- The job: shut the base of a waterproof servo, hold its control board and connector, and take heat from the motor drive.
- 500 needed yearly. Datum: middle of the outer face, z inward.
- Body at z 17: 64 × 33, M3 threads at (±28.5, ±13). Its octagonal recess is for a spigot 60.8 × 29.8 × 1.2 with corners cut 9.2 and rounded to 5 mm radius; the seal strip round that, 1.5 × 1.5 and to be squeezed by 0.3, sinks in 0.6.
- D-sub, centred: shell 17.8 × 9.3 passes out, wide side toward −y; flange 34 × 15 behind, on two 4.4 mm collars that stand at z 1.2; gasket 34 × 14 × 2 round shell and collars, squeezed to 1.5 between flange and cover; 4-40 posts at x ±12.5.
- Board, underside at z 9.5: octagonal, 57.8 × 26.8; M2 screws at (−20.6, ±10.4) and (25.5, 0); connector and solder tails beneath its middle.
- Heat pad on film, 10 × 14, centred at x −23.6, needing 1.05 below the board.
- Used under 1.5 m of water.

Heat and water both ask for solid metal, so this is milled from 6061-T6 in two set-ups, inside first, and black anodised.

The well under the board runs only from x −17.5 to 22, where connector and solder tails need it. Both ends stay solid and form the ledges that carry the board. At the hot end 8.45 mm of aluminium lies under the film and pad, and spreads the heat to the outer faces.

The floor is 2.5 mm thick, sunk to 1.2 mm under the connector's flange so that the collars stand at their height. The shell's opening has 0.15 mm of play all round.

Recesses 7 mm square and 12 mm deep take the M3 heads inside the outline and leave 5 mm to clamp. The screws lie outside the spigot and its seal, so they need no seals of their own. The outer edge has a 2 mm chamfer.

CAD program (CadQuery, mm):

```python
"""Bottom cover. Origin in the middle of the connector face."""

import math
import cadquery as cq

CASE_L = 64
CASE_W = 33
CASE_R = 3
LOW_SEAM = 17
END_CHAMFER, LEAD_IN = 2, 0.3
SCREW_X = 28.5
SCREW_Y = 13
CASE_HOLE = 3.2
LOW_NOTCH, LOW_SEAT = 7, 12
SPIGOT_L, SPIGOT_W, SPIGOT_CUT, SPIGOT_R, SPIGOT_H = 60.8, 29.8, 9.2, 5, 1.2
LIP_T = 1
REBATE_W, REBATE_H = 1.8, 0.6
BOARD_THREAD = 2
BOARD_Z = 9.5
BOARD_SCREWS, BOARD_TAP_DEPTH, BOARD_DRILL_DEPTH = [(-20.6, 10.4), (-20.6, -10.4), (25.5, 0)], 4.5, 6
BASE_FLOOR, BASE_WELL_FROM, BASE_WELL_TO, POCKET_R = 2.5, -17.5, 22, 3.5
PAD_X = -23.6
PAD_L = 10
PAD_W = 14
PAD_R = 3
PAD_SQUEEZED = 0.8
SHEET_T = 0.25
PAD_BED, PAD_DAM = BOARD_Z - PAD_SQUEEZED - SHEET_T, BOARD_Z - 0.5  # the dam toward the well stays clear of the board's tracks
DSUB_INSIDE = (16.92, 8.36)
DSUB_R = 2.6
DSUB_TAPER = 10
DSUB_WALL = 0.45
DSUB_PLAY = 0.15
JACK_SPAN = 25
JACK_HOLE = 3.1
FLANGE_L = 34
FLANGE_W = 15
FLANGE_BED = 1.2
CORNERS = [(sx * SCREW_X, sy * SCREW_Y) for sx in (-1, 1) for sy in (-1, 1)]
JACKS = [(s * JACK_SPAN / 2, 0) for s in (-1, 1)]
TAP_DRILL = {2: 1.6, 2.5: 2.05, 3: 2.5}


def rounded_block(length, width, radius, z0, z1, x=0):
    return (
        cq.Workplane("XY", origin=(x, 0, z0))
        .rect(length, width)
        .extrude(z1 - z0)
        .edges("|Z")
        .fillet(radius)
    )


def octagon(grow, z0, z1, rounded=True):
    """The spigot's outline, grown all round."""
    a, b, cut = SPIGOT_L / 2 + grow, SPIGOT_W / 2 + grow, SPIGOT_CUT + grow * (2 - math.sqrt(2))
    half = [(a, cut - b), (a, b - cut), (a - cut, b), (cut - a, b)]
    block = (
        cq.Workplane("XY", origin=(0, 0, z0))
        .polyline(half + [(-x, -y) for x, y in half])
        .close()
        .extrude(z1 - z0)
    )
    return block.edges("|Z").fillet(SPIGOT_R + grow) if rounded else block


def rebate_ring(z0, z1):
    return octagon(REBATE_W, z0, z1, rounded=False).cut(octagon(0, z0, z1))


def notches(size, z0, z1):
    """The four corner recesses, each round about its screw."""
    return (
        cq.Workplane("XY", origin=(0, 0, z0))
        .rarray(CASE_L, CASE_W, 2, 2)
        .rect(2 * size, 2 * size)
        .extrude(z1 - z0)
        .edges("|Z")
        .fillet(size - (CASE_L / 2 - SCREW_X))
    )


def base_well(z0, z1):
    middle = (BASE_WELL_FROM + BASE_WELL_TO) / 2
    return rounded_block(BASE_WELL_TO - BASE_WELL_FROM, SPIGOT_W - 2 * LIP_T, POCKET_R, z0, z1, x=middle)


def pad_bed(z0, z1, longer=0):
    return rounded_block(PAD_L + 0.6 + longer, PAD_W + 0.6, PAD_R + 0.3, z0, z1, x=PAD_X + longer / 2)


def flange_bed(z0, z1):
    return rounded_block(FLANGE_L + 0.8, FLANGE_W + 0.8, POCKET_R, z0, z1)


def dsub_outline(grow, z0, z1):
    """The inside of the D-shaped shell, grown all round; its wide side is toward -Y."""
    wide, y = DSUB_INSIDE[0] / 2 - DSUB_R, DSUB_INSIDE[1] / 2 - DSUB_R
    narrow = wide - 2 * y * math.tan(math.radians(DSUB_TAPER))
    return (
        cq.Workplane("XY", origin=(0, 0, z0))
        .polyline([(-wide, -y), (wide, -y), (narrow, y), (-narrow, y)])
        .close()
        .offset2D(DSUB_R + grow, "arc")
        .extrude(z1 - z0)
    )


def bores(places, d, z0, z1):
    return cq.Workplane("XY", origin=(0, 0, z0)).pushPoints(places).circle(d / 2).extrude(z1 - z0)


def tapped(thread, mouth, tap_end, drill_end):
    """A tapped hole on the Z axis, ending in a drill's 118 degree point."""
    r, drill_r = thread / 2, TAP_DRILL[thread] / 2
    tip = drill_end - drill_r / math.tan(math.radians(59))
    return (
        cq.Workplane("XZ")
        .polyline([(0, mouth), (r, mouth), (r, tap_end), (drill_r, tap_end), (drill_r, drill_end), (0, tip)])
        .close()
        .revolve(360, (0, 0), (0, 1))
    )


lip_top = LOW_SEAM + SPIGOT_H
spigot = octagon(0, LOW_SEAM, lip_top).faces(">Z").edges().chamfer(LEAD_IN)
cover = (
    rounded_block(CASE_L, CASE_W, CASE_R, 0, LOW_SEAM)
    .faces("<Z")
    .edges()
    .chamfer(END_CHAMFER)
    .cut(notches(LOW_NOTCH, 0, LOW_SEAT))
    .union(spigot)
    .cut(rebate_ring(LOW_SEAM - REBATE_H, LOW_SEAM))
    .cut(bores(CORNERS, CASE_HOLE, LOW_SEAT, LOW_SEAM))
    .cut(dsub_outline(DSUB_WALL + DSUB_PLAY, 0, BASE_FLOOR))
    .cut(bores(JACKS, JACK_HOLE, 0, BASE_FLOOR))
)

# Ledges for the board, beds for the thermal pad and the connector's flange
cover = (
    cover.cut(octagon(-LIP_T, BOARD_Z, lip_top))
    .cut(pad_bed(PAD_BED, BOARD_Z))
    .cut(pad_bed(PAD_DAM, BOARD_Z, longer=PAD_L))
    .cut(base_well(BASE_FLOOR, BOARD_Z))
    .cut(flange_bed(FLANGE_BED, BASE_FLOOR))
)
board_hole = tapped(BOARD_THREAD, BOARD_Z, BOARD_Z - BOARD_TAP_DEPTH, BOARD_Z - BOARD_DRILL_DEPTH)
for x, y in BOARD_SCREWS:
    cover = cover.cut(board_hole.translate((x, y, 0)))

result = cover
```
